- Closes the underside of a small servo and keeps its circuit board from moving.
- All sizes in mm from the centre of the base, x along the case, z up.
- The case above starts at z 8, 40.4×20.5 outside. Its wall is stepped to 1.0 thick for the first 1.1 of height, to take a locating lip.
- Four 1.7×30 screws at 35×15.1 enter from below. Heads are 3 across and 1.2 high, and must seat at z 2 and stay inside the base.
- Board: 35.7×15.8, its corners cut away to a radius of 2.4 round each screw to clear the cover's posts, lower face at z 3.0, held from above by two pegged pillars at x 4, y ±6.5, and by the motor's solder tags. The pegs are 1.1 across and pass through the board down to z 1.9. Solder tips reach down to z 2.4.
- Motor: can 17.1 across at x −9.1, down to z 3.9.
- A rubber grommet in the case's +x end presses down on the rim.
- Dusty, damp air, 0 to 50 °C. 200,000 a year.

A shallow ABS tray does this: one moulding with a 1.3 mm floor, which leaves 1.1 mm under the solder tips and 0.6 mm under the pegs. The outside drafts by half a degree toward the base.

A lip 0.9 mm high enters the step of the case with 0.03 mm of play, which locates the cover and makes a crooked path for dust. It is left off at the +x end, where the grommet needs a flat rim to press on, and beside the motor, where the can takes the width. The side walls are eased round the can for the same reason.

The board needs no screws of its own. Four feet over the screw heads bear on its corners, and a pair of ribs at each pillar pinches it from below. All stand 0.04 mm into the board's nominal position, so closing the case clamps it. The feet also give the screws solid plastic above their 2 mm deep counterbores.

CAD program (CadQuery, mm):

```python
"""Bottom cover."""

from math import radians, tan
import cadquery as cq

CASE_L = 40.4
CASE_W = 20.5
LOW_SEAM = 8
SHAFT_TO_END = 9.9
WALL, FLOOR = 1.3, 1.3
DRAFT = 0.5
CORNER_R = 1.5
BASE_EDGE_R = 0.6
SEAM_BEVEL = 0.2
LIP_H, SKIRT, LIP_PLAY, RIM = 0.9, 1, 0.03, 2.05  # stepped lip that locates the cover and keeps dust out, on a rim this thick
LEAD_IN, ROOT_R, NOOK_R = 0.3, 0.4, 0.6  # chamfers, and inside radii at floors and in corners
SCREW_X, SCREW_Y = 35, 15.1
SCREW_CLEAR = 1.9
SCREW_SEAT, SCREW_SEAT_D = 2, 3.3
POST_R, FOOT_R = 2.1, 2.9
STAGE_1 = (0.3, 9, 47, 20, 0.4)
STAGE_4 = (0.5, 11, 33, 25, 0.3)


def centres(stage):
    return stage[0] * (stage[1] + stage[2]) / 2


OUTPUT_X = CASE_L / 2 - SHAFT_TO_END
MIDDLE_X = OUTPUT_X - centres(STAGE_4)
MOTOR_X = MIDDLE_X - centres(STAGE_1)
MOTOR_D = 17.1
CRADLE_PLAY = 0.2
LIP_GAP = 7
BOARD_T = 0.8
BOARD_Z = 3.8
PILLAR_X = 4
PINCH, PINCH_Y, PINCH_T, PINCH_PITCH = 0.04, 5.9, 1.1, 2.6  # the bottom cover's ribs and feet stand so far into the board


def level(z, x=0):
    return cq.Workplane("XY", origin=(x, 0, z))


def lean(height):
    """What the draft takes off a wall of that height."""
    return height * tan(radians(DRAFT))


def case_size(z, inset=0):
    """Length and width of the case, which is drafted both ways from the lower seam."""
    back = inset + lean(abs(z - LOW_SEAM))
    return CASE_L - 2 * back, CASE_W - 2 * back


def room_outline(z, wall, post=POST_R):
    """The inside of the case, between its four corner posts."""
    return (
        cq.Sketch()
        .rect(*case_size(z, wall))
        .rarray(SCREW_X + 2 * post, SCREW_Y + 2 * post, 2, 2)
        .rect(4 * post, 4 * post, mode="s")
        .reset()
        .vertices("not (>X or <X or >Y or <Y)")
        .fillet(post)
        .reset()
        .vertices(">X or <X or >Y or <Y")
        .fillet(NOOK_R)
        .reset()
    )


def dust_lip(z):
    """A spigot between the posts, with a lead-in; the room is cut out of it afterwards."""
    return (
        level(z)
        .placeSketch(room_outline(z, SKIRT + LIP_PLAY, POST_R + NOOK_R + LIP_PLAY))
        .extrude(LIP_H)
        .faces(">Z")
        .edges()
        .chamfer(LEAD_IN / 2)
    )


case_outline = cq.Sketch().rect(CASE_L, CASE_W).vertices().fillet(CORNER_R).reset()
cover = (
    level(LOW_SEAM)
    .placeSketch(case_outline)
    .extrude(-LOW_SEAM, taper=DRAFT)
    .faces("<Z")
    .edges()
    .fillet(BASE_EDGE_R)
    .faces(">Z")
    .edges()
    .chamfer(SEAM_BEVEL)
)

# Dust lip, left off at the grommet's end and beside the motor
room = (
    level(LOW_SEAM + LIP_H)
    .placeSketch(room_outline(LOW_SEAM + LIP_H, RIM))
    .extrude(FLOOR - LOW_SEAM - LIP_H, taper=DRAFT)
    .faces("<Z")
    .edges()
    .fillet(ROOT_R)
)
cover = (
    cover.union(dust_lip(LOW_SEAM))
    .cut(room)
    .cut(level(LOW_SEAM, CASE_L / 2).rect(4 * WALL, SCREW_Y).extrude(LIP_H))
    .cut(level(LOW_SEAM, MOTOR_X).rect(LIP_GAP, CASE_W).extrude(LIP_H))
)

# The side walls are eased for the motor
cradle = cq.Solid.makeCone(
    MOTOR_D / 2 + CRADLE_PLAY,
    MOTOR_D / 2 + CRADLE_PLAY + lean(LOW_SEAM),
    LOW_SEAM + LIP_H - FLOOR,
    pnt=cq.Vector(MOTOR_X, 0, FLOOR),
)
cover = cover.cut(cq.Workplane(obj=cradle))

# Feet over the screw heads bear on the board's corners, and a rib each side of a peg pinches it on the pillar
foot_h = BOARD_Z - BOARD_T + PINCH - FLOOR
ribs = (
    level(FLOOR, PILLAR_X)
    .rarray(PINCH_PITCH, PINCH_Y + CASE_W / 2, 2, 2)
    .rect(PINCH_T, CASE_W / 2 - PINCH_Y)
    .extrude(foot_h)
)
feet = (
    level(FLOOR)
    .rarray(SCREW_X, SCREW_Y, 2, 2)
    .circle(FOOT_R)
    .extrude(foot_h)
    .union(ribs)
    .intersect(level(FLOOR).rect(*case_size(0, WALL / 2)).extrude(foot_h))
)
cover = cover.union(feet)

# Screw holes
screws = level(0).rarray(SCREW_X, SCREW_Y, 2, 2)
cover = cover.cut(screws.circle(SCREW_CLEAR / 2).extrude(LOW_SEAM, taper=-DRAFT))
seats = level(0).rarray(SCREW_X, SCREW_Y, 2, 2).circle(SCREW_SEAT_D / 2).extrude(SCREW_SEAT)
cover = cover.cut(seats)

result = cover
```
